- Job: the visible top of a table lamp's square base. It hides a ballast weight and carries a pedestal.
- Datum: the plane where the feet seat, on the lamp's axis; z is up.
- Feet: four, centred at ±67 mm, 23.4 mm square at the top and widening downward at 6 degrees a side. Each takes an M3 screw at ±61 mm and must not turn.
- Ballast: 125 mm square with its corners cut back to ±53 mm, from z = -6 to 11.5. It narrows to 114 mm square over its top 5 mm, and presses up against this part.
- Pedestal: stands on top, with a 31 mm square hollow at its foot, and must not turn.
- A 16 mm sleeve nut passes up the axis and clamps pedestal, this part and ballast. The lamp's overhang adds 1.5 N m.
- A cord guide 12 mm wide leaves at the back, below z = 0.
- Stay within the feet's 160 mm square.
- Dark aged-metal look, dry rooms, 3,000 a year.

This is a hollow cover with four screw bosses, keyed seats and a visible outside, needed 3,000 times a year. Die-cast zinc gives all of that in one shot and takes plating, so I design for a die: 2 degrees of draft and walls mostly 2 to 2.6 mm thick.

The slab is 142 mm square, with shoulders sloping to a 120 mm deck 14 mm up. The hollow follows the ballast with at least 1 mm to spare at the sides, since a rough casting goes in there. The ballast bears on the 2.5 mm ceiling right under the pedestal, so the clamp squeezes the metal and doesn't bend it.

A 30.4 mm square boss, 1.5 mm high, keys the pedestal. Below the slab a set-back skirt hides the ballast. Its corners are notched to the feet's taper with 0.2 mm a side, so one screw per foot is enough. A 12.3 mm notch at the back takes the cord guide. The bosses are drilled and tapped M3, 6.5 mm deep.

CAD program (CadQuery, mm):

```python
"""Base shell."""

from math import radians, tan
import cadquery as cq

EDGE = 0.3  # fillets at the roots of the skirt and the square boss
DRAFT = 2  # castings
BASE_W = 160  # over the feet
FOOT_W, FOOT_H, FOOT_TAPER = 26, 12.5, 6
SLAB_W, SLAB_H, DECK_W, SHELL_H = 142, 4, 120, 14
SKIRT_W, SKIRT_H = 137, 6
WALL, ROOM_W, ROOM_EAVE, CEILING_W = 2.5, 132.5, 5, 118  # inside of the shell
BOSS_AT, BOSS_D = 61, 6.4  # foot screws
M3 = 3
M3_CORE = 2.5
M3_THREAD = 6.5
M3_DEPTH = 8
KEY_W, KEY_H = 30.4, 1.5  # square boss under the pedestal
CHUTE_W = 12
NUT_CLEAR = 17
FOOT_AT = (BASE_W - FOOT_W) / 2


def squares(*levels, radius=0.8):
    """A square body through (width, height) levels, with round corners."""
    sections = [
        cq.Sketch().rect(w, w).vertices().fillet(radius).moved(cq.Location((0, 0, z)))
        for w, z in levels
    ]
    return cq.Workplane("XY").placeSketch(*sections).loft(ruled=True)


def drafted(w, h, angle=DRAFT):
    return w - 2 * h * tan(radians(angle))


def at_bosses():
    return cq.Workplane("XY").rarray(2 * BOSS_AT, 2 * BOSS_AT, 2, 2)


def shell_room():
    """The shell's hollow, round the four screw bosses."""
    room = squares(
        (ROOM_W, -SKIRT_H),
        (drafted(ROOM_W, SKIRT_H + ROOM_EAVE), ROOM_EAVE),
        (CEILING_W, SHELL_H - WALL),
        radius=1.5,
    )
    return room.cut(at_bosses().circle(BOSS_D / 2).extrude(SHELL_H, taper=-DRAFT))


tapped = True

shell = squares((SLAB_W, 0), (drafted(SLAB_W, SLAB_H), SLAB_H), (DECK_W, SHELL_H), radius=1)
shell = (
    shell.edges()
    .filter(lambda e: min(abs(e.Center().z - z) for z in (SLAB_H, SHELL_H)) < 0.01)
    .fillet(0.8)
)
shell = shell.union(squares((drafted(SKIRT_W, SKIRT_H), -SKIRT_H), (SKIRT_W, 0)))
shell = shell.union(
    squares((KEY_W, SHELL_H), (drafted(KEY_W, KEY_H), SHELL_H + KEY_H), radius=2)
)

roots = ((0, SKIRT_W), (SHELL_H, KEY_W))


def at_root(edge):
    c = edge.Center()
    return any(
        abs(c.z - z) + abs(max(abs(c.x), abs(c.y)) - w / 2) < 0.01 for z, w in roots
    )


shell = shell.edges().filter(at_root).fillet(EDGE)
shell = shell.cut(shell_room())

# notches that key the feet
notch_w = FOOT_W + 0.4
notch = squares((notch_w, -FOOT_H), (drafted(notch_w, FOOT_H, FOOT_TAPER), 0)).val()
shell = shell.cut(
    cq.Workplane("XY")
    .rarray(2 * FOOT_AT, 2 * FOOT_AT, 2, 2)
    .eachpoint(lambda loc: notch.moved(loc))
)

shell = shell.cut(
    cq.Workplane("XY", origin=(0, 0, SHELL_H - WALL))
    .circle(NUT_CLEAR / 2 + 0.2)
    .extrude(WALL + KEY_H, taper=DRAFT)
)

# notch for the cord guide
shell = shell.cut(
    cq.Workplane("XY", origin=(0, SKIRT_W / 2, -SKIRT_H))
    .rect(drafted(CHUTE_W + 0.3, SKIRT_H, -DRAFT), 2 * SKIRT_H)
    .extrude(SKIRT_H, taper=DRAFT)
)

if tapped:
    shell = shell.cut(at_bosses().circle(M3_CORE / 2).extrude(M3_DEPTH))
    shell = shell.cut(at_bosses().circle(M3 / 2).extrude(M3_THREAD))

result = shell
```
